- Job: spread the heat of a 450 W mat evenly under three wax baths, and let one sensor judge them all, even with a bath taken out.
- Datum: underside of the oven floor, on its middle line, at the rear face of the oven. y runs forward, z down.
- The floor above is 1.9 mm stainless sheet, and this part is glued to its underside. The baths on it are 155 mm wide, at x = -162, 0 and 162, and reach from y = 7 to 281.
- The mat, 440 × 270 × 1.5 mm, is glued flat against this part from below. Its thermostat and fuse sit near the rear, under the middle bath, and reach 9 mm below this part. Foam 8 mm thick covers most of it.
- The sensor screws in from behind at x = 81, between two baths. It has an M4 thread 6 mm long and a 3 mm tip beyond it.
- Room: x = ±254, y up to 320, and z up to 21 for this part, mat and foam together.
- Wax is held at 60 °C; the mat reaches 85 °C.
- Yearly number: 400.

Heat has to travel sideways here, mostly when one bath is missing. The stainless floor cannot do that. With conductivities of about 167 and 15 W/m K, a 6.35 mm aluminium plate carries 167 × 6.35 / (15 × 1.9) = 37 times as much heat along itself.

The plate is a plain rectangle, laser-cut from 6061 and anodised, so no tool is needed for 400 a year. At 440 × 286 mm it backs the whole mat and runs under the full length of the baths. The outer 19.5 mm of the two outer baths overhang it.

The sensor sits in the rear edge, in the metal that joins two bath places, so it still reads the plate when either is empty. The edge hole is threaded M4 for 10 mm and drilled to 13 mm, which takes the sensor's 9 mm. The thickness leaves 1.2 mm of metal above and below that thread. Plate, mat and foam take 15.9 of the 21 mm available.

The model, in build123d:

```python
"""Heat plate. Spreads the mat's heat under the baths, so that sensor and thermostat also see the place of an empty one.

The origin is the middle of the plate's underside; unlike in the brief, y runs to the rear and z up."""

from build123d import *

PORT_T = 6.35
HEAT_PLATE = (440, 286, PORT_T)
OVEN_PROBE, PROBE_HOLE = (81, HEAT_PLATE[1] / 2, PORT_T / 2), (10, 13)  # in the heat plate's rear edge; depths of thread and hole
Y = Vector(0, 1, 0)
CUT = Mode.SUBTRACT


def pegs(points, way, d, length, mode=Mode.ADD):
    with Locations(*[Plane(p, z_dir=way).location for p in points]):
        Cylinder(d / 2, length, align=(Align.CENTER, Align.CENTER, Align.MIN), mode=mode)


def holes(points, way, d, depth):
    pegs(points, way, d, depth, CUT)


def drillings(points, way, d, depth):
    """Blind holes that end in the drill's point."""
    holes(points, way, d, depth)
    with Locations(*[Plane(Vector(p) + depth * way, z_dir=way).location for p in points]):
        Cone(d / 2, 0, 0.3 * d, align=(Align.CENTER, Align.CENTER, Align.MIN), mode=CUT)


def slab(length, width, t):
    with BuildPart() as piece:
        Box(length, width, t, align=(Align.CENTER, Align.CENTER, Align.MIN))
    return piece.part


def probe_hole(mouth, way):
    holes([mouth], way, 4, PROBE_HOLE[0])
    drillings([mouth], way, 3.3, PROBE_HOLE[1])


with BuildPart() as plate:
    add(slab(*HEAT_PLATE))
    probe_hole(OVEN_PROBE, -Y)

result = plate.part
```
